- Target for a coil that senses when a mower's shell is lifted. The coil is on a circuit board, behind a plastic wall.
- Fixed under the flange of an acetal plunger that rises with the shell. The flange is 27 mm across and 3 mm thick.
- Datum: the plunger's axis. Two slots go through the flange, centred 10 mm to either side. Each is 5.26 mm long and 0.96 mm wide. In the flange's underside each is widened toward the axis, to 8.3 mm from it and 1.1 mm deep, which leaves room for a bend.
- At rest it lies on the floor of a round pocket, flat out to radius 12.7 mm, with the coil 8.4 mm below. Lifted, it is 10 mm higher.
- Passes a quarter of the shell's weight, about 5 N, and a light spring's force into the floor.
- Damp air; no service in the mower's life.
- 60,000 a year.

The coil senses eddy currents, so the target must conduct well, and it sits in damp air, so it mustn't rust. Aluminium does both, and 5052-H32 bends without cracking.

The plate is 15 × 18 mm. A larger face gives the coil a stronger signal, and this one covers only about half of the pocket's flat floor: its corners reach 11.3 mm from the axis, and the floor is flat to 12.7 mm. If the signal proves weak, the plate can grow to 15 × 20 mm. It is 1 mm thick and lies flat, so the load passes straight through it.

Two tabs 5 mm wide are bent up on a 1 mm inside radius and reach 3 mm above the plate, the full depth of the flange. Near the tip each widens by 0.25 mm a side. At 5.5 mm in a 5.26 mm slot, the barbs bite into the acetal and hold without screw or glue. The tips taper back to 5 mm, so they find the slots.

There is a 3 mm hole in the middle. The plate is blanked from strip, and the tabs are turned up on a multi-slide.

The model, in FreeCAD:

```python
"""Lift plate. The aluminium target of the lift coil; two barbed tabs bite into the plunger."""

import math
import FreeCAD as App
import Part
from FreeCAD import Vector

PLATE_THICK = 1
PLATE_HALF, PLATE_WIDE, PLATE_TAB, PLATE_BARB, PLATE_HOLE = 8.5, 18, (5, 2), (0.25, 1.5), 3
UP = Vector(0, 0, 1)


def bent(thick, wide, radius, flat, rise):
    """A strip that starts along +x on z = 0 and folds up."""
    y, outer = -wide / 2, radius + thick
    top = outer + rise
    diagonal = math.sqrt(0.5)

    def on_bend(r):
        return Vector(flat + r * diagonal, y, outer - r * diagonal)

    start, bend_out = Vector(0, y, 0), Vector(flat, y, 0)
    leg_out, top_out = Vector(flat + outer, y, outer), Vector(flat + outer, y, top)
    top_in, leg_in = Vector(flat + radius, y, top), Vector(flat + radius, y, outer)
    bend_in, end = Vector(flat, y, thick), Vector(0, y, thick)
    edges = [
        Part.LineSegment(start, bend_out).toShape(),
        Part.Arc(bend_out, on_bend(outer), leg_out).toShape(),
        Part.LineSegment(leg_out, top_out).toShape(),
        Part.LineSegment(top_out, top_in).toShape(),
        Part.LineSegment(top_in, leg_in).toShape(),
        Part.Arc(leg_in, on_bend(radius), bend_in).toShape(),
        Part.LineSegment(bend_in, end).toShape(),
        Part.LineSegment(end, start).toShape(),
    ]
    return Part.Face(Part.Wire(edges)).extrude(Vector(0, wide, 0))


edge, tip, (out, long) = PLATE_TAB[0] / 2, 2 * PLATE_THICK + PLATE_TAB[1], PLATE_BARB
corners = [(-edge - out, tip - long), (edge + out, tip - long), (edge, tip), (-edge, tip)]
profile = Part.makePolygon([Vector(PLATE_HALF + PLATE_THICK, y, z) for y, z in corners + corners[:1]])
barbs = Part.Face(profile).extrude(Vector(PLATE_THICK, 0, 0))
tab = bent(PLATE_THICK, PLATE_TAB[0], PLATE_THICK, PLATE_HALF, PLATE_TAB[1]).fuse(barbs)

plate = Part.makeBox(2 * (PLATE_HALF - 1), PLATE_WIDE, PLATE_THICK, Vector(1 - PLATE_HALF, -PLATE_WIDE / 2, 0))
plate = plate.makeFillet(1, [e for e in plate.Edges if e.BoundBox.ZLength > PLATE_THICK / 2])
part = plate.multiFuse([tab, tab.rotated(Vector(0, 0, 0), UP, 180)])
part = part.cut(Part.makeCylinder(PLATE_HOLE / 2, PLATE_THICK + 2, Vector(0, 0, -1)))

result = part.removeSplitter()
Part.show(result)
```
